- At a robot's shoulder and elbow, this part holds an angle sensor and two limit switches round the shaft.
- Datum: the joint's axis and the face of the bearing hub it sits on.
- Hub: flange 53 mm across. M4 threads at 0 and 180 degrees on a 45 mm circle are free for this part. Four more, at 60, 120, 240 and 300 degrees, hold screws that end as little as 0.1 mm below the face.
- Sensor: two ears with 4.3 mm holes on the 45 mm circle; their undersides are 9 mm above the hub.
- Switches: 12.8 x 6.5 x 5.8 mm, each with two 2 mm holes, at 3.25 mm to either side and 21.5 mm from the axis, one switch on each side.
- A cam turns in the middle: core 19 mm across; lobe of 13.5 mm radius, from 2.5 mm above the hub.
- Loads: switch levers and cable pull only. 200 a year for both joints.

Sensor and switches have to agree on one axis, so a single piece places them all. Its base is a disc of 53 mm, the size of the hub's flange. It is 2 mm thick and stays 0.5 mm below the cam's lobe. A 22 mm hole lets the cam's core through.

Two posts, 9 mm high, carry the sensor's ears. One long M4 screw through each post holds sensor and mount to the hub together, which saves a second set of fasteners.

Four M2 screws could hold the two switches, but at such small loads pegs and glue save them. Each switch drops over two 1.6 mm pegs and is glued; the 0.4 mm of play leaves room to align it. The pegs are 7.5 mm high and end just below the switch's top. Holes of 5 mm over the hub's other screws keep a slightly long one from lifting the mount.

Thin pegs beside tall posts suit printing in nylon powder, and the loads are tiny.

The model, in FreeCAD:

```python
"""Sensor mount."""

import math
import FreeCAD as App
import Part
from FreeCAD import Vector

HUB_D = 53
HUB_PCD = 45
HUB_BOLTS = (60, 120, 240, 300)
HUB_SENSOR_BOLTS = (0, 180)
MOUNT_FLOOR = 2
MOUNT_H = 9
SWITCH_R = 21.5
CAM_R = 10


def pol(r, angle):
    return r * math.cos(math.radians(angle)), r * math.sin(math.radians(angle))


def ring(d, angles):
    return [pol(d / 2, angle) for angle in angles]


def rounds(points, d, z0, z1):
    """Round bosses or holes from z0 to z1."""
    return [Part.makeCylinder(d / 2, z1 - z0, Vector(x, y, z0)) for x, y in points]


def disc(d, z0, z1):
    return Part.makeCylinder(d / 2, z1 - z0, Vector(0, 0, z0))


SWITCH_PEGS = [(x, side * SWITCH_R) for x in (-3.25, 3.25) for side in (1, -1)]

mount = disc(HUB_D, 0, MOUNT_FLOOR)
mount = mount.multiFuse(
    rounds(ring(HUB_PCD, HUB_SENSOR_BOLTS), 7.8, 0, MOUNT_H)
    + rounds(SWITCH_PEGS, 1.6, 0, MOUNT_H - 1.5)
).removeSplitter()
mount = mount.cut(disc(2 * CAM_R + 2, 0, MOUNT_H))
for hole in rounds(ring(HUB_PCD, HUB_SENSOR_BOLTS), 4.4, 0, MOUNT_H):
    mount = mount.cut(hole)
for hole in rounds(ring(HUB_PCD, HUB_BOLTS), 5, 0, MOUNT_FLOOR):  # room for the tips of the hub's screws
    mount = mount.cut(hole)

result = mount.removeSplitter()
Part.show(result)
```
